A flat slider in a walking toy turns the motion of an eccentric into the swing of two leg levers, with a stroke of 2.5 mm, 3.3 times a second and a load of about 0.8 N. From the crank's axis, the 6.6 mm eccentric circles with 1.25 mm throw; the two driven lever arms, 2.6 mm thick with round 4 mm tips, lie 13 mm lower at 14.2 and 38.2 mm ahead, while two other arms, moving the opposite way, must cross freely at 1.7 and 26.2 mm ahead. It slides on a floor 19.5 mm below the axis, under a plate 7.8 mm below the axis that begins 11.4 mm ahead, in a lane 2.7 mm wide between a fixed rib and a second slider that moves the opposite way, and is dropped in from above after the levers, before the eccentric comes down into it; the toy has two and 100,000 are needed a year.

Everything here slides, so I choose acetal and mould the link as a flat plate 2.2 mm thick, which leaves 0.5 mm of the lane as play.

An upright fork with a 6.75 mm slot takes the eccentric. It passes on only the fore-and-aft motion and lets the rise and fall go by. Its mouth flares by 1 mm a side, so it finds the eccentric at any angle.

Two notches of 4.15 mm, open below, drop over the driven tips, and their flared mouths catch levers that stand askew. Two wider notches, 9.6 mm, let the other arms swing through. The bar above them is at least 3.45 mm high. The 0.8 N acts 13 mm above the arms and bends it with about 10 N·mm, or 2.4 MPa. One wide notch lies right under the fork, so a gusset 3.4 mm long ties the fork to the bar in front.

CAD program (CadQuery, mm):

```python
"""Outer link."""

import math

import cadquery as cq

LEFT = 1
WALL = 1.5
PLAY, CLOSE_PLAY = 0.2, 0.15  # running clearance of mouldings, and of the leg drive's posts, forks and notches
BELLY = 4
FLOOR = BELLY + WALL
ROOT_Z = 12
MODULE = 0.5
OUTPUT_TEETH = 40
TYRE_D = 30
AXLE = cq.Vector(27.5, TYRE_D / 2)
CRANK_ANGLE = 150


def polar(radius, angle):
    return cq.Vector(radius * math.cos(math.radians(angle)), radius * math.sin(math.radians(angle)))


def centres(teeth, other):
    return MODULE * (teeth + other) / 2


CRANK = AXLE + polar(centres(OUTPUT_TEETH, OUTPUT_TEETH), CRANK_ANGLE)
THROW, ECCENTRIC_D = 1.25, 6.6
LINK_T, LINK_X, LINK_FRONT, PRONG = 2.2, 13, -34, 2.2
FORK_FLARE, NOTCH_FLARE = (1, 1.6), 1.8  # the forks find the eccentrics at any angle, and the notches find levers that stand 10 degrees off
PIVOTS = {1: (23.3, -28), 2: (20.5, -16), 3: (23.3, -4), 4: (27, 8.5)}
LINK_OF = {1: "outer", 2: "inner", 3: "outer", 4: "inner"}
SLEEVE_H = 10
ARM_T = 2.6
ARM_TIP = 4
WIDE_NOTCH = 9.6
GUSSET = 3.4
PLATE_Z = ROOT_Z + SLEEVE_H / 2 + PLAY


def make_link(side):
    """The fork takes the eccentric; the notches take the levers' arms.
    The link is upright, with y to the rear and z up, and stands at the end of its stroke."""
    slot, notch = ECCENTRIC_D + CLOSE_PLAY, ARM_TIP + CLOSE_PLAY
    low, high, fork, top = FLOOR + 0.05, PLATE_Z - PLAY, slot / 2 + PRONG, CRANK.y + THROW + 2.5
    front = CRANK.x - fork
    plane = cq.Workplane("YZ", origin=(side * LINK_X, -side * THROW, 0))

    link = (
        plane.polyline([
            (LINK_FRONT, low),
            (CRANK.x + fork, low),
            (CRANK.x + fork, top),
            (front, top),
            (front, high + 1.5 * GUSSET),
            (front - GUSSET, high),
            (LINK_FRONT, high),
        ])
        .close()
        .extrude(LINK_T / 2, both=True)
        .edges("|X")
        .fillet(0.8)
    )

    fork_slot = (
        plane.moveTo(CRANK.x, top)
        .slot2D(2 * (top - CRANK.y + THROW + 0.1) + slot, slot, 90)
        .extrude(LINK_T, both=True)
    )
    fork_mouth = (
        plane.polyline([
            (CRANK.x + slot / 2 + FORK_FLARE[0], top),
            (CRANK.x - slot / 2 - FORK_FLARE[0], top),
            (CRANK.x - slot / 2, top - FORK_FLARE[1]),
            (CRANK.x + slot / 2, top - FORK_FLARE[1]),
        ])
        .close()
        .extrude(LINK_T, both=True)
    )
    link = link.cut(fork_slot).cut(fork_mouth)

    for number, (_, y) in PIVOTS.items():
        own = LINK_OF[number] == "outer"
        link = link.cut(
            plane.moveTo(y, low)
            .rect(notch if own else WIDE_NOTCH, 2 * (ROOT_Z + ARM_T / 2 + PLAY + 0.05 - low))
            .extrude(LINK_T, both=True)
            .edges("|X")
            .fillet(0.4)
        )
        if own:
            flare_top = ROOT_Z - ARM_T / 2 - 2 * PLAY
            link = link.cut(
                plane.polyline([
                    (y - notch / 2 - NOTCH_FLARE, low),
                    (y + notch / 2 + NOTCH_FLARE, low),
                    (y + notch / 2, flare_top),
                    (y - notch / 2, flare_top),
                ])
                .close()
                .extrude(LINK_T, both=True)
            )
    return link


result = make_link(LEFT)
```
